The curved grip of a golf trolley ends in two open tube ends, and this part closes one of them as a bright accent that hands brush past. The tube is 31 mm across with a 25 mm bore, made of an upper and a lower half, and is cut off at 22 degrees from square; the centre of the cut is the datum. Nothing but knocks and rain loads the part, which should stay in for good, and 2,400 are wanted a year.

Cut at 22 degrees, a round tube shows an oval end. The cap is an oval of 33.4 x 31 mm to match it, 2.5 mm thick, with its outer edge rounded by 1.5 mm for the hand.

A hollow plug, 24.4 mm across and 4 long, goes into the bore and is glued there, bridging both halves of the grip. In line with the bore, a plug of 24.7 mm would have 0.15 mm at each side for plating and glue. Slanted and off centre, though, it would touch the bore at two places by the cut, about 65 degrees to either side of the oval's long axis, and foul there by the thickness of its plating. At 24.4 mm across, the plug has about 0.14 mm at these places.

The plug stands square to the slanted cut, while the bore runs off at 22 degrees: over 4 mm its centre moves 1.6 mm sideways. So the plug sits 0.8 mm off centre, half of that. On centre, its inner end would foul the bore by about 0.3 mm.

ABS is chosen because it takes chrome plating well. Chrome also shows every sink mark, and a plug wall of 2 mm would be too much behind a face of 2.5 mm, where about half is the rule. So the hollow is 22 mm across, which leaves the plug a wall of 1.2 mm. The mould parts at the shoulder, where the joint hides the line.

The model, in FreeCAD:

```python
"""Grip tip."""

import math
import FreeCAD as App
import Part
from FreeCAD import Vector

WALL = 3  # of the grip's tube
GRIP_D = 31
TIP_SLANT = 22


def cos(a):
    return math.cos(math.radians(a))


def tan(a):
    return math.tan(math.radians(a))


def rod(a, b, d, draft):
    """A round from a to b, d across at a. It narrows by draft degrees."""
    length = (b - a).Length
    return Part.makeCone(d / 2, d / 2 - length * tan(draft), length, a, b - a)


def post(x, y, z0, z1, d, draft):
    return rod(Vector(x, y, z0), Vector(x, y, z1), d, draft)


r, plug = GRIP_D / 2, GRIP_D - 2 * WALL - 0.6  # the plug stands aslant in the bore
outline = Part.Ellipse(Vector(0, 0, 0), r / cos(TIP_SLANT), r).toShape()
tip = Part.Face(Part.Wire([outline])).extrude(Vector(0, 0, 2.5))
tip = tip.makeFillet(1.5, [e for e in tip.Edges if e.CenterOfMass.z > 2.4])
tip = tip.fuse(post(0.8, 0, 0, -4, plug, 1)).removeSplitter()
tip = tip.cut(post(0.8, 0, 0, -4, plug - 2.4, -1))  # a thin wall, against sink marks in the face

result = tip
Part.show(result)
```
